Twelve cables and hoses feed a robot on a track, the thickest 11.5 mm across and all together about 900 mm² in section. They must be kept in place against a flat steel face at three points, each offering two M6 fastenings 76 mm apart, where a moving energy chain may tug at them with some 100 N. The lines must be easy to lay in and must not be crushed or cut; with three in each robot cell, 300 are needed a year, for an indoor shop with grinding dust.

A bridge over the whole bundle is quicker to fit than a clip for each line. It is a strip of DC01 sheet, 2 mm thick and 40 mm wide, laser-cut and bent four times into a hat.

Inside, it is 41 mm high, about 50 mm wide at the foot and 42 at the top. That is some 1,890 mm², so the lines fill 48% of it and aren't squeezed. The legs lean inwards by 4 mm, which leaves the mouth wider than the top when the saddle is set over the bundle.

But a plain hat doesn't grip the lines lengthwise: they slide through it when the chain tugs, and the 100 N goes on to their plugs. So the top has four slots for two cable ties 7.6 mm wide. Each slot is 3 mm across the lines and 9 mm along them, with its centre 13 mm across and 11 mm along from the middle of the top. The ties go round the bundle and close on top, before the saddle is screwed down. Drawn to 100 N, each presses on the bundle with some 600 N all round, so at a friction of 0.2 the two hold about 240 N.

Each foot has a 6.6 mm hole for its M6, 38 mm from the middle. At 100 N the screws and the sheet are hardly loaded, so thicker metal would gain nothing. The piece is tumbled, which takes the sharp edges off where lines and ties touch it, and then painted.

CAD program (CadQuery, mm):

```python
"""Supply saddle."""

import math
import cadquery as cq

CLEAR = {3: 3.4, 4: 4.5, 5: 5.5, 6: 6.6, 8: 9, 10: 11, 12: 13.5, 16: 17.5}
T = 2
BEND_RADIUS = T

# sideways shift of the bend corners from the middle line to either skin
shift = T / 2 * math.tan(math.atan2(41, 4) / 2)

# A bent section of one thickness, extruded along its bends.
saddle = (
    cq.Workplane("XZ")
    .polyline([
        (-48, 2), (-26 - shift, 2), (-22 - shift, 43),
        (22 + shift, 43), (26 + shift, 2), (48, 2),
        (48, 0), (26 - shift, 0), (22 - shift, 41),
        (-22 + shift, 41), (-26 + shift, 0), (-48, 0),
    ])
    .close()
    .extrude(20, both=True)
)

# insides of the bends, then their outsides
saddle = (
    saddle.edges("|Y")
    .filter(lambda e: abs(e.Center().x) < 30 and 1 < e.Center().z < 42)
    .fillet(BEND_RADIUS)
)
saddle = (
    saddle.edges("|Y")
    .filter(lambda e: abs(e.Center().x) < 30 and (e.Center().z < 0.1 or e.Center().z > 42.9))
    .fillet(BEND_RADIUS + T)
)

holes = (
    cq.Workplane("XY", origin=(0, 0, -1))
    .pushPoints([(-38, 0), (38, 0)])
    .circle(CLEAR[6] / 2)
    .extrude(4)
)

# slots in the top for two cable ties 7.6 wide
slots = (
    cq.Workplane("XY", origin=(0, 0, 40))
    .rarray(26, 22, 2, 2)
    .rect(3, 9)
    .extrude(4)
    .edges("|Z")
    .fillet(1)
)

result = saddle.cut(holes).cut(slots)
```
